A robot's tool axis is driven by a 12 mm shaft that turns at up to 4,200 rpm in two 6901 ball bearings. This part fills two gaps along that shaft, and one design should fit both.

From the shaft's 15 mm collar outward come the first bearing (0 to 6 mm), a gap (6 to 16), the second bearing (16 to 22), another gap (22 to 32) and the hub of the reducer's input. An M5 screw in the shaft's end clamps the whole row against the collar; allow 5 kN.

The bearings' outer rings sit against a fixed shoulder, also from 6 to 16 mm, with a 21 mm bore. The part turns with the shaft and may touch only the inner rings, whose faces reach to about 15.8 mm diameter. A mitre gear on the shaft needs a steady mesh, so end play is unwelcome. There is grease all round. Make 800 a year, two for each arm.

Both gaps are 10 mm long, so a plain steel sleeve of that length fills either one.

The length is the size that matters. Between the bearings, the sleeve has to match the fixed shoulder that separates the outer rings. If it were shorter, the screw would pull the inner rings together and load the balls. If it were longer, the shaft would gain end play and the mitre gear's mesh would wander. The ends are therefore faced to length.

The outside is 15 mm, the same as the shaft's collar. That bears on the inner rings, stays off the outer ones and clears the shoulder's bore by 3 mm all round. The bore is 12.1 mm, so the sleeve slides over the shaft by hand.

The ring's area is π/4 × (15² − 12.1²) = 62 mm², so 5 kN gives about 81 MPa. Free-cutting steel carries that without hardening, and it turns and drills quickly from bar. The sleeve is blackened.

The model, in CadQuery:

```python
"""Short spacer."""

import cadquery as cq

J6_UNIT_HUB_SPAN = (27, 45)
J6_FACE = 99
BEVEL_SHAFT = 12
BEVEL_COLLAR = 15
CARTRIDGE_SEAT = 44  # the second bearing's outer end; like J6_FACE, from where the mitre gears' axes meet, 22 mm before the collar's face
WAVE_FROM = J6_FACE - J6_UNIT_HUB_SPAN[1]

long = WAVE_FROM - CARTRIDGE_SEAT

result = (
    cq.Workplane("XY")
    .circle(BEVEL_COLLAR / 2)
    .circle((BEVEL_SHAFT + 0.1) / 2)
    .extrude(long)
)
```
